Between the air cylinder and the jaw room of a gripper, this bush guides and seals a steel stem 39.92 mm across that slides 30 mm, and it also stops the piston. Heights from the mounting face: it is fitted from below into a 48 H7 hole in an aluminium wall that runs from 57.5 to 67.5; the piston's recess, 59 mm across, must stop at 54.5 with 24 kN behind it; the wedge's head comes down to 68.5, with an R1.2 root where it joins the stem. Side load reaches 8 kN when one jaw's share is unbalanced, air is at 8 bar, temperature runs from 5 to 80 °C, and the year's need is 150.

A greased steel stem under side load wants a bearing metal that also survives the piston's blows, so the bush is phosphor bronze. It is turned from hollow bar, with bore, seat and both seal grooves in one chucking.

The seat is 48.07 h7, at least 0.02 mm tight in its hole. Heating by 60 K takes about 48 × 5.5e-6 × 60 = 0.016 mm of that, so the bush just stays fast. The flange, 56 mm across and 3 mm thick, bears on the wall, so air pressure and the piston push the bush home. At the stop it carries 24,100 / 1,055 = 23 MPa.

Inside, a 4 mm groove holds a 3 mm O-ring on the stem. Outside, a 2 mm groove holds a 1.5 mm ring. They lie at different heights, so the wall is not cut from both sides at one place. The bush ends at 68, 0.5 mm below the wedge, and a 1 mm chamfer clears the stem's root.

The model, in CadQuery:

```python
"""Rod bush."""

import cadquery as cq

ROD_D = 40
EDGE = 0.5
POCKET_Z = 67.5
ROOF_Z = 57.5
STATIC_CORD, STATIC_GROOVE_W, STATIC_GROOVE_DEPTH = 1.5, 2, 1.15  # the small O-rings, squeezed by 23%
BUSH_D, BUSH_PRESS, BUSH_FLANGE_D, BUSH_FLANGE_T = 48, 0.07, 56, 3
BUSH_Z, BUSH_TOP = ROOF_Z - BUSH_FLANGE_T, POCKET_Z + EDGE
BUSH_MOUTH = 1  # chamfer at the top of its bore, which clears the round root of the wedge's stem
BUSH_SEAL_Z = 63
ROD_GROOVE_D = 45
ROD_GROOVE_W = 4
ROD_SEAL_Z = 58

bore, seat, flange = ROD_D / 2, (BUSH_D + BUSH_PRESS) / 2, BUSH_FLANGE_D / 2
bush = (
    cq.Workplane("XZ")
    .polyline([
        (bore + EDGE, BUSH_Z),
        (flange - EDGE, BUSH_Z),
        (flange, BUSH_Z + EDGE),
        (flange, ROOF_Z),
        (seat, ROOF_Z),
        (seat, BUSH_TOP - EDGE),
        (seat - EDGE, BUSH_TOP),
        (bore + BUSH_MOUTH, BUSH_TOP),
        (bore, BUSH_TOP - BUSH_MOUTH),
        (bore, BUSH_Z + EDGE),
    ])
    .close()
    .revolve(360, (0, 0, 0), (0, 1, 0))
)

rod_groove = (
    cq.Workplane("XY", origin=(0, 0, ROD_SEAL_Z - ROD_GROOVE_W / 2))
    .circle(ROD_GROOVE_D / 2)
    .extrude(ROD_GROOVE_W)
)

static_root = BUSH_D / 2 - STATIC_GROOVE_DEPTH
static_groove = (
    cq.Workplane("XY", origin=(0, 0, BUSH_SEAL_Z - STATIC_GROOVE_W / 2))
    .circle(static_root + STATIC_CORD)
    .circle(static_root)
    .extrude(STATIC_GROOVE_W)
)

result = bush.cut(rod_groove).cut(static_groove)
```
